Magazines of 50 kg ride across a robot on a short conveyor and need a rail at each side, 400 rails a year. z counts from the conveying surface, y from the conveyor's middle.

The rail fixes to the flat outer face of a side beam, which ends 6 below the surface. The beam has M6 threads at y ±60, z −44. That face is also the plane the magazine slides along. Guide it as far toward the stations as possible, but stay within y ±310.

Photocells, 20 thick, sit on the rail's outer face and look across at y ±250, z 10, through a 14 mm eye. They need M4 threads at z 28 and 44.

Lift arms stand 15 mm from the beam's face at y ±85, 20 wide. A skewed magazine pushes outward with about 120 N, at worst at the rail's end.

The lift arms leave 15 mm, so the rail is a 12 mm plate, and 3 mm stay free. It is lifted with the load, hence aluminium 6061-T6. Laser cutting gives outline and windows in one pass; holes and threads follow in a jig.

The rail is 600 long and reaches from 12 below the surface to 52 above it. A leg 240 wide goes down to the two screws. One flat face lies on the beam and guides the magazine, so no packing is needed.

A magazine that comes from a station askew or a little to one side would butt against square ends. The guiding face therefore has a bevel at both ends, 6 mm deep over the last 25 mm, which leads in a magazine whose corner is up to 6 mm out of line; it is milled after cutting and stays 5 mm clear of the windows.

Windows of 40 × 22 lie at y ±250, from z −4 to 18, round the photocells' eyes. Three more repeat them at a pitch of 125.

Beyond the leg the rail is a cantilever of 180 mm. At a window 42 mm of height remain: 120 N × 180 mm / 1,008 mm³ = 21 MPa, which the alloy bears easily.

CAD program (CadQuery, mm):

```python
"""Guide.

x = 0 is the face on the beam, and x points outward. z = 0 is the leg's lower edge, 54 below the conveying surface.
The heights among the constants count from the floor, which lies 280 below that surface.
"""

import cadquery as cq

BEAM_T = 12
GUIDE_L = 600
GUIDE_Z = 268
GUIDE_TOP = 332
GUIDE_LEG = (240, 226)
GUIDE_BEVEL = (25, 6)  # length along the rail, and depth at its end
GUIDE_WINDOW, GUIDE_WINDOW_Z, GUIDE_PITCH, GUIDE_SCREWS, GUIDE_SCREW_Z = (40, 22), 287, 125, (-60, 60), 236
END_CELL_Y = 2 * GUIDE_PITCH
END_CELL_Z = 308
END_CELL_HOLES = (0, 16)
PITCH = {3: 0.5, 4: 0.7, 5: 0.8, 6: 1, 8: 1.25, 10: 1.5, 12: 1.75}
CLEAR = {3: 3.4, 4: 4.5, 5: 5.5, 6: 6.6, 8: 9, 10: 11}
SIDES = (-1, 1)


def upright(base, x=0):
    """A workplane across x for a piece that stands at the height base: heights on it count from the floor."""
    return cq.Workplane("YZ", origin=(x, 0, -base))


def drill(body, plane, places, d, depth):
    return body.cut(plane.pushPoints(places).circle(d / 2).extrude(depth))


def tap_blind(body, plane, places, d, depth):
    """A tapped hole from the outer face, inward."""
    body = drill(body, plane, places, d, -depth)
    return drill(body, plane, places, round(d - PITCH[d], 1), -(depth + 3 * PITCH[d]))


leg_w, leg_z = GUIDE_LEG
bevel_l, bevel_d = GUIDE_BEVEL
guide = (
    upright(leg_z)
    .moveTo(0, (GUIDE_Z + GUIDE_TOP) / 2)
    .rect(GUIDE_L, GUIDE_TOP - GUIDE_Z)
    .extrude(BEAM_T)
)
leg = upright(leg_z).moveTo(0, (leg_z + GUIDE_Z) / 2).rect(leg_w, GUIDE_Z - leg_z).extrude(BEAM_T)
windows = (
    cq.Workplane("YZ", origin=(0, 0, GUIDE_WINDOW_Z - leg_z))
    .rarray(GUIDE_PITCH, 1, 5, 1)
    .rect(*GUIDE_WINDOW)
    .extrude(BEAM_T)
)
guide = guide.union(leg).cut(windows)

# the bevels that lead a magazine in, on the guiding face
bevel = (
    cq.Workplane("XY")
    .polyline([(0, GUIDE_L / 2 - bevel_l), (bevel_d, GUIDE_L / 2), (0, GUIDE_L / 2)])
    .close()
    .extrude(GUIDE_TOP - leg_z)
)
guide = guide.cut(bevel).cut(bevel.mirror("XZ"))

guide = drill(guide, upright(leg_z), [(y, GUIDE_SCREW_Z) for y in GUIDE_SCREWS], CLEAR[6], BEAM_T)
guide = tap_blind(
    guide,
    upright(leg_z, BEAM_T),
    [(s * END_CELL_Y, END_CELL_Z + z) for s in SIDES for z in END_CELL_HOLES],
    4,
    6,
)

result = guide
```
